A ball screw nut lifts a robot's quill, and this pulley turns the nut. Heights count up from the nut's lower face.

- Nut: 37.98 mm across outside, with a 20 mm shaft through it. Six M3 threads, 8 mm deep, on a 30 mm circle in the lower face.
- Belt: GT3, 3 mm pitch, 10 mm wide, running from -10 to 0. The motor's pulley has 48 teeth and flanges; it turns at 3,850 rpm when the nut turns at 3,300.
- Room: another pulley begins at -12. The housing is 64 mm wide inside up to +1 and 56 mm above that; a bearing begins at +5. Nut and pulley go in together from above, through the 56 mm bore.

Peak torque in service 1 N m. It must run true, as the axis positions to hundredths. 100 a year.

Speed ratio and bore settle the teeth: 48 x 3,850 / 3,300 = 56, with 52.7 mm across the tips. That passes the 56 mm bore with 1.6 mm all round. Flanges 2 mm high wouldn't pass, so it has none, and the motor's pulley guides the belt.

For 100 a year I saw it from ready-toothed GT3 bar in 6061 and bore it while it is held by its teeth, so that bore and teeth run true to each other.

It is 13 mm high. A recess, 38 mm wide and 2 mm deep, centres it on the nut's end. It then spans -11 to +2: 1 mm off the pulley below, with teeth past both edges of the belt. The 22 mm bore clears the shaft by 1 mm.

Six M3 screws pull it to the nut. Their heads are sunk 5 mm, which leaves 6 mm to clamp. The belt's pull is only about 37 N at 1 N m.

The model, in CadQuery:

```python
"""Lift pulley, drawn upside down: z = 0 is its upper, recessed end, at +2 in the brief, and z = 13 its lower end, at -11.

LIFT_PULLEY_Z counts up from the arm's foot, where the nut's lower face lies at 294.
"""

import math
import cadquery as cq

QUILL_D = 20
NUT_D = 38
NUT_FACE_PCD = 30
LIFT_BELT = (3, 48, 56, 555, 284, 10)
GROOVE = {2: (1.3, 0.76, 0.2), 3: (1.9, 1.14, 0.3)}  # GT2 and GT3: width, depth, radius at the tips
LIFT_PULLEY_Z = (283, 296)
PULLEY_RECESS = 2
CLEARANCE = {3: 3.4, 4: 4.5, 5: 5.5, 6: 6.6, 8: 9}
COUNTERBORE = {3: 6, 4: 8, 5: 10, 6: 11, 8: 14}


def polar(r, angle, centre=(0, 0)):
    return centre[0] + r * math.cos(math.radians(angle)), centre[1] + r * math.sin(math.radians(angle))


def turned(*points):
    """A section of (diameter, z) points, turned about Z."""
    return cq.Workplane("XZ").polyline([(d / 2, z) for d, z in points]).close().revolve(360, (0, 0), (0, 1))


def pitch_d(pitch, teeth):
    return pitch * teeth / math.pi


def tip_d(pitch, teeth):
    return pitch_d(pitch, teeth) - 0.254 * pitch


def toothed_section(pitch, teeth):
    """Pulley bar for a GT belt: round grooves between rounded tips."""
    (width, depth, tip), r = GROOVE[pitch], tip_d(pitch, teeth) / 2
    groove_r = r - depth + width / 2  # where the grooves are centred
    tip_r = r - tip  # where the tip roundings are centred
    step = 360 / teeth

    # angle from a groove to the centre of its tip rounding, and from there back to the groove's centre
    a = math.degrees(math.acos((groove_r**2 + tip_r**2 - (width / 2 + tip) ** 2) / (2 * groove_r * tip_r)))
    x, y = polar(tip_r, a)
    b = math.degrees(math.atan2(-y, groove_r - x))

    section = cq.Workplane("XY").moveTo(*polar(r, -a))
    for k in range(teeth):
        g = k * step
        before, after = polar(tip_r, g - a), polar(tip_r, g + a)
        section = (
            section.threePointArc(polar(tip, g - (a + b) / 2, before), polar(tip, g - b, before))
            .threePointArc(polar(groove_r - width / 2, g), polar(tip, g + b, after))
            .threePointArc(polar(tip, g + (a + b) / 2, after), polar(r, g + a))
            .threePointArc(polar(r, g + step / 2), polar(r, g + step - a))
        )
    return section.close()


belt = LIFT_BELT
heights = LIFT_PULLEY_Z

high = heights[1] - heights[0]
bore = turned((0, 0), (NUT_D + 1, 0), (NUT_D, 0.5), (NUT_D, PULLEY_RECESS), (QUILL_D + 2, PULLEY_RECESS), (QUILL_D + 2, high), (0, high))
pulley = (
    toothed_section(belt[0], belt[2])
    .extrude(high)
    .cut(bore)
    .faces(">Z")
    .workplane(origin=(0, 0, high))
    .polarArray(NUT_FACE_PCD / 2, 0, 360, 6)
    .cboreHole(CLEARANCE[3], COUNTERBORE[3], high - PULLEY_RECESS - 6)
)

result = pulley
```
